Each drive wheel of our store robot hangs on a swinging arm, and this is the fixed half of that arm's hinge. Datum: the pivot axis, which runs across the robot.

The block stands on a steel plate 5 mm thick whose top is 25 mm below the axis. The plate has 6.6 mm holes at ±13 across and ±9 fore and aft, and 5.05 mm holes at ±17 across for dowels 5 × 12. The arm's fork is 49 mm wide inside, and its root lies 22 mm behind the axis. A 10 mm pin runs in two flanged bushes, 12 mm outside and 10 long, with flanges 1 mm thick. The arm swings 4.9° down and 0.45° up.

Worst load: a 56 N m twist about the fore-and-aft axis, with 133 N of thrust. The wheel must keep running straight. We need 60 a year.

Straight running depends on two things: where the block stands and how true the bushes are. So two pressed dowels, 34 mm apart, place it on the plate, and both bushes sit in one 12 mm hole reamed right through.

I mill it from 6061-T6. The width is 49 − 2 × 1 − 0.4 = 46.6 mm, which leaves 0.4 of play in the fork. It is 32 mm deep, so its rear face stays 6 from the fork's root. Above the axis it rises 12 mm, leaving 6 over the bush hole.

The twist loads the two bushes, 36.6 mm apart between centres, with about 1,540 N each, or 15 MPa on a 10 × 10 mm bearing area. At the foot it pulls on the two screws of one side with about 56 N m / 36 mm = 1,550 N together, an easy load for M6. Their threads are 13 mm deep, and the drilling ends 16 above the foot, 3 below the level of the bush hole. The bush hole's ends are chamfered 0.5 to lead the bushes in.

The part in OpenSCAD (millimetres):

```openscad
// Pivot block.

$fn = 96;

FLOOR_Z = 25;
FLOOR_T = 5;
FLOOR_TOP = FLOOR_Z + FLOOR_T;
THREAD = 13;
WHEEL_D = 150;
AXLE_Z = WHEEL_D / 2;
BLOCK_X = [95, 160];
BLOCK_HALF = 32;
ARM_T = 24;
FORK_EAR = 8;
ARM_W = BLOCK_X[1] - BLOCK_X[0];
ARM_DROP = BLOCK_HALF - ARM_T / 2;
PIVOT_Z = AXLE_Z - ARM_DROP;
BUSH_D = 12;
BUSH_FLANGE = 1;
FORK_PLAY = 0.4;
PIVOT_BLOCK_W = ARM_W - 2 * (FORK_EAR + BUSH_FLANGE) - FORK_PLAY;
PIVOT_BLOCK_DEEP = 32;
PIVOT_FEET = [26, 18];
PIVOT_DOWELS = 34;
DOWEL_LONG = 12;
DOWEL_PRESS = 4.98;
M6_PITCH = 1;
BUSH_CHAMFER = 0.5;
eps = 0.01;

// A blind hole going up from z = 0.
module bore(d, deep) {
    translate([0, 0, -eps])
        cylinder(d = d, h = deep + eps);
}

// Blind threads, drilled three pitches deeper.
module tap(d, pitch, deep) {
    bore(d, deep);
    bore(d - pitch, deep + 3 * pitch);
}

// The bush's bore along x, chamfered at both ends.
module bush_bore() {
    half = PIVOT_BLOCK_W / 2;
    r = BUSH_D / 2;
    rotate([0, 90, 0]) {
        cylinder(r = r, h = PIVOT_BLOCK_W + 2 * eps, center = true);
        for (end = [0, 1])
            mirror([0, 0, end])
                translate([0, 0, half - BUSH_CHAMFER - eps])
                    cylinder(r1 = r - eps, r2 = r + BUSH_CHAMFER + eps,
                             h = BUSH_CHAMFER + 2 * eps);
    }
}

// Its origin is on the pivot. Two dowels keep the wheel running straight.
module pivot_block() {
    half = PIVOT_BLOCK_W / 2;
    foot = FLOOR_TOP - PIVOT_Z;
    difference() {
        translate([-half, -PIVOT_BLOCK_DEEP / 2, foot])
            cube([PIVOT_BLOCK_W, PIVOT_BLOCK_DEEP, ARM_T / 2 - foot]);
        bush_bore();
        for (x = [-1, 1], y = [-1, 1])
            translate([x * PIVOT_FEET[0] / 2, y * PIVOT_FEET[1] / 2, foot])
                tap(6, M6_PITCH, THREAD);
        for (x = [-1, 1])
            translate([x * PIVOT_DOWELS / 2, 0, foot])
                bore(DOWEL_PRESS, DOWEL_LONG - FLOOR_T + 1);
    }
}

pivot_block();
```
